This piece carries one side of a pull-out rack console on the rack's front post. Measure from the ear's front face, the centre line and the underside. The post has M6 holes 232.55 mm out, three at 15.875 mm pitch about 21.5 mm height; the unit is 43 mm high and passes a 450 mm opening. A slide's M4 bushes end 213.85 mm out at mid-height, 75, 284, 311, 373, 454 and 600 mm back; its catch, 235 to 275 mm back, should stay in view. A lock strike takes M3 screws 9.5 and 17 mm back. A 1.5 mm cover from 435 mm back and floor from 492 mm take M3 screws 206.5 mm out at 444, 505 and 611 mm. The floor's earth studs stand 188 mm out, 512 mm back on the right and 535 on the left. The drawer tips each side with 45 N m; a post 750 mm back takes 60 N, through a bracket that slides on the bushes inside the frame. We need 4,000 a year, half for each side.

The frame is a channel with an ear, so I punch it from 2 mm galvanised steel, fold it and powder coat it. Half go on each side, so I make one piece that works turned over: slots and bush holes are symmetrical about the middle height, both rear ledges carry the same tapped collars, and each ledge has one earth tab, at 512 and 535 mm. I mask both tabs and the collars' threads before coating, because the earth bond needs bare metal.

The rear ledges sit 1.5 mm inside the full height, so floor and cover finish flush at 43 mm. They are also wider than the front flanges, to take the screws. Where the two steps meet, only a strip of web 30 mm high is left. With 60 N acting 315 mm behind it, that strip sees 19 N m / 300 mm³ = 63 MPa, which this steel carries even without help from the slide.

A window of 46 x 27 mm shows the catch. The ear's slots are 6.8 mm high for M6 and 10 mm long, to take up scatter between the posts.

CAD program (FreeCAD, mm):

```python
"""Side frame."""

import math

import FreeCAD as App
import Part
from FreeCAD import Vector

T_ARM = 3
T_FRAME = 2
T = 1.5
CLEAR_3 = 3.4
CLEAR_4 = 4.5
SINK_3, SINK_4 = 5, 6.5  # small countersunk heads
COLLAR_H = 1.1
LCD_W, SPACER, PAD_T, WASHER_T, CHEEK_POST_L, LID_PLAY = 358.5, 9, 1.25, 0.8, 10, 0.25
SLIDE_T = 12.7
BUSH_L = 6
SLIDE_GIVE = 0.5
ARM_OUT = LCD_W / 2 + SPACER + PAD_T - LID_PLAY
BRACKET_X = ARM_OUT - T_ARM - 2 * WASHER_T
SLIDE_X = BRACKET_X + CHEEK_POST_L
WEB_X = SLIDE_X + SLIDE_T + BUSH_L + SLIDE_GIVE
FRAME_X = WEB_X + T_FRAME
PANEL_W, H, RACK_HOLES, RACK_PITCH = 482.6, 43, 465.1, 15.875
MID = H / 2
SEAM_Y, DEPTH = 435, 621
RAIL_SCREWS_Y, GUIDE_SCREWS_Y = (75, 284, 373), (311, 454, 600)
STRIKE_POSTS_Y = (9.5, 17)
EAR_X, WINDOW_Y = FRAME_X + 3.5, (231, 277)
LEDGE_X = 206.5
LEDGE_SCREWS_Y = (444, 611)
FLOOR_SCREWS_Y = (505, LEDGE_SCREWS_Y[1])
WALL_Y = DEPTH - T
FRAME_BONDS = [(188, 512), (188, 535)]  # the floor's earth studs: right, and left with the frame turned over


def block(x, y, z):
    """A box between limits."""
    size = [abs(b - a) for a, b in (x, y, z)]
    return Part.makeBox(*size, Vector(min(x), min(y), min(z)))


def edges_along_y(shape, x):
    """The straight edges along y that lie at x."""
    return [
        e for e in shape.Edges
        if all(abs(v.X - x) < 1e-6 for v in e.Vertexes)
        and abs(e.Vertexes[0].Y - e.Vertexes[-1].Y) > 1e-6
    ]


def channel(lip_x, y, z):
    """A bent channel along y, open towards the middle of the rack."""
    outside = block((lip_x, FRAME_X), y, z)
    outside = outside.makeFillet(2 * T_FRAME, edges_along_y(outside, FRAME_X))
    inside = block((lip_x, WEB_X), y, (z[0] + T_FRAME, z[1] - T_FRAME))
    inside = inside.makeFillet(T_FRAME, edges_along_y(inside, WEB_X))
    return outside.cut(inside)


def slot(x, z, length, width):
    """A round-ended slot through the ear, lengthwise along x."""
    r = width / 2
    a = length / 2 - r
    outline = [
        Part.LineSegment(Vector(x - a, 0, z - r), Vector(x + a, 0, z - r)),
        Part.Arc(Vector(x + a, 0, z - r), Vector(x + a + r, 0, z), Vector(x + a, 0, z + r)),
        Part.LineSegment(Vector(x + a, 0, z + r), Vector(x - a, 0, z + r)),
        Part.Arc(Vector(x - a, 0, z + r), Vector(x - a - r, 0, z), Vector(x - a, 0, z - r)),
    ]
    return Part.Face(Part.Wire([e.toShape() for e in outline])).extrude(Vector(0, T_FRAME, 0))


def ear_plate():
    ear = block((EAR_X, PANEL_W / 2), (0, T_FRAME), (0, H))
    ear = ear.makeChamfer(2.5, edges_along_y(ear, EAR_X))
    ear = ear.makeFillet(1.5, edges_along_y(ear, PANEL_W / 2))
    slots = [slot(RACK_HOLES / 2, MID + i * RACK_PITCH, 10, 6.8) for i in (-1, 0, 1)]
    screws = [
        Part.makeCylinder(1.5, T_FRAME, Vector(229, 0, MID + i * RACK_PITCH), Vector(0, 1, 0))
        for i in (-0.5, 0.5)
    ]
    return ear.cut(slots + screws)


lip_x, ledge_x = 205.5, 200

# bend from the web to the ear
bend_x, bend_y = FRAME_X + T_FRAME, 2 * T_FRAME
diagonal = math.sqrt(0.5)
outer_mid = Vector(bend_x - 2 * T_FRAME * diagonal, bend_y - 2 * T_FRAME * diagonal, 5)
inner_mid = Vector(bend_x - T_FRAME * diagonal, bend_y - T_FRAME * diagonal, 5)
outline = [
    Part.LineSegment(Vector(WEB_X, 6, 5), Vector(WEB_X, bend_y, 5)),
    Part.Arc(Vector(WEB_X, bend_y, 5), outer_mid, Vector(bend_x, 0, 5)),
    Part.LineSegment(Vector(bend_x, 0, 5), Vector(EAR_X, 0, 5)),
    Part.LineSegment(Vector(EAR_X, 0, 5), Vector(EAR_X, T_FRAME, 5)),
    Part.LineSegment(Vector(EAR_X, T_FRAME, 5), Vector(bend_x, T_FRAME, 5)),
    Part.Arc(Vector(bend_x, T_FRAME, 5), inner_mid, Vector(FRAME_X, bend_y, 5)),
    Part.LineSegment(Vector(FRAME_X, bend_y, 5), Vector(FRAME_X, 6, 5)),
    Part.LineSegment(Vector(FRAME_X, 6, 5), Vector(WEB_X, 6, 5)),
]
front = Part.Face(Part.Wire([e.toShape() for e in outline])).extrude(Vector(0, 0, H - 10))

frame = channel(lip_x, (5, SEAM_Y - 1), (0, H)).multiFuse([
    channel(ledge_x, (SEAM_Y + 1, WALL_Y - 2), (T, H - T)),
    block((WEB_X, FRAME_X), (SEAM_Y - 1, SEAM_Y + 1), (6.5, H - 6.5)),
    front,
    ear_plate(),
]).removeSplitter()
frame = frame.cut(block((WEB_X, FRAME_X), WINDOW_Y, (8, H - 8)))

# screws through the web
inward = Vector(-1, 0, 0)
for screws_y, clear, sink in (
    (RAIL_SCREWS_Y, CLEAR_4, SINK_4),
    (STRIKE_POSTS_Y, CLEAR_3, SINK_3),
    (GUIDE_SCREWS_Y, CLEAR_4, None),
):
    for y in screws_y:
        start = Vector(FRAME_X, y, MID)
        frame = frame.cut(Part.makeCylinder(clear / 2, 2.1, start, inward))
        if sink:
            frame = frame.cut(Part.makeCone(sink / 2, 0, sink / 2, start, inward))

ledge_points = [(LEDGE_X, y) for y in sorted({*LEDGE_SCREWS_Y, *FLOOR_SCREWS_Y})]
for way, z, (x, bond_y) in zip((1, -1), (T + T_FRAME, H - T - T_FRAME), FRAME_BONDS):
    # Collars drawn out of the sheet and tapped M3.
    collars = [
        Part.makeCylinder((3 + T_FRAME) / 2, COLLAR_H, Vector(px, py, z), Vector(0, 0, way))
        for px, py in ledge_points
    ]
    taps = [Part.makeCylinder(1.5, 2 * 2.1, Vector(px, py, z - 2.1)) for px, py in ledge_points]
    tab = block((x - 6, ledge_x), (bond_y - 6, bond_y + 6), (z, z - way * T_FRAME))  # earth tab
    stud = Part.makeCylinder(2.5, 2 * 2.1, Vector(x, bond_y, z - 2.1))
    frame = frame.multiFuse(collars + [tab]).cut(taps + [stud])

result = frame.removeSplitter()
Part.show(result)
```
